The handle of a folding screen is a plastic shell, open on the side that faces down when the screen is shut. This part closes it. Origin: middle of the screen housing's top edge, on its front face; y toward the handle's tip, z out of that face.

- Shell rim at z 5, 2 mm thick. Its outer outline on each side runs through (217.7, 0), (217.7, 4), (169, 28), (107, 36) and (103, 38), then arches to (0, 42).
- Four bosses, tips at z 4, for 2.9 mm tapping screws with undercut flat heads of 5 mm: (±48, 32) and (±174, 15).
- A push bar 56 mm wide slides through an opening in the front of the rim, its underside at z 3.8. The opening must be closed below it.
- Along y 0 to 2 the housing offers a lip at z 0, out to x ±212.7.
- Shut, a keyboard deck lies 2.1 mm beyond the rim.
- The handle is lifted with about 40 N and must not feel soft.
- 3,000 a year.

Closing an open plastic channel with steel also stiffens it, since steel is far stiffer than the shell. So the plate is 1 mm mild steel, drawn onto the four bosses.

Its front outline follows the shell 2.3 mm inside the outer edge. It therefore drops into the rim with 0.3 mm of play and lies flush at z 5. In the middle a tongue 56 mm wide runs on to 0.2 mm from the front edge and closes the opening below the push bar, which slides 0.2 mm above it. Along the housing's edge a flange is folded back 5 mm and ends on the lip, so no gap shows there. The plate is 425.4 mm wide, like the lip.

The deck is only 2.1 mm away when the screen is shut, so the screws are countersunk and nothing stands out. The curved outline is laser-cut, the flange folded on a press brake and the countersinks drilled in a jig; powder coat finishes it. At this volume no cutting die is needed.

The part in CadQuery (millimetres):

```python
"""Handle plate. The housing's top edge lies at y 319 here, its front face at z 7."""

import cadquery as cq

SIDES = (1, -1)
SHEET = 1
BEND = 1
HEAD_D = 5
CLEAR_D = 3.6
LID_X = 217.7
LID_HALF = 7
LID_TOP = 319
HANDLE = [(LID_X, LID_TOP), (LID_X, 323), (169, 347), (107, 355), (103, 357)]
HANDLE_TIP, HANDLE_Z, HANDLE_WALL = 361, 12, 2.3
HANDLE_SCREWS = [(s * x, y) for s in SIDES for x, y in [(48, 351), (174, 334)]]
PUSH_X = 28


def handle_plan(inset):
    """The handle's outline, inset all round but run on below the lid's top."""
    right = [(LID_X, LID_TOP - 10)] + HANDLE[1:]
    points = [(-x, y) for x, y in reversed(right)] + right
    plan = cq.Workplane("XY").moveTo(*points[0])
    for point in points[1:]:
        plan = plan.lineTo(*point)
    return (
        plan.threePointArc((0, HANDLE_TIP), points[0])
        .close()
        .offset2D(-inset, "intersection")
    )


# folded strip
strip = (
    cq.Workplane("YZ")
    .polyline([
        (HANDLE_TIP, HANDLE_Z),
        (LID_TOP, HANDLE_Z),
        (LID_TOP, LID_HALF),
        (LID_TOP + SHEET, LID_HALF),
        (LID_TOP + SHEET, HANDLE_Z - SHEET),
        (HANDLE_TIP, HANDLE_Z - SHEET),
    ])
    .close()
    .extrude(LID_X - 5, both=True)
    .edges(cq.selectors.NearestToPointSelector((0, LID_TOP + SHEET, HANDLE_Z - SHEET)))
    .fillet(BEND)
    .edges("<Y and >Z")
    .fillet(BEND + SHEET)
)

# tongue under the release
tongue = (
    cq.Workplane("XY")
    .center(0, HANDLE_TIP)
    .rect(2 * PUSH_X, 20)
    .extrude(HANDLE_Z)
    .intersect(handle_plan(0.2).extrude(HANDLE_Z))
)

plate = strip.intersect(handle_plan(HANDLE_WALL).extrude(HANDLE_Z).union(tongue))

# countersunk holes
plate = (
    plate.copyWorkplane(cq.Workplane("XY", origin=(0, 0, HANDLE_Z)))
    .pushPoints(HANDLE_SCREWS)
    .cskHole(CLEAR_D, HEAD_D, 90)
)

result = plate
```
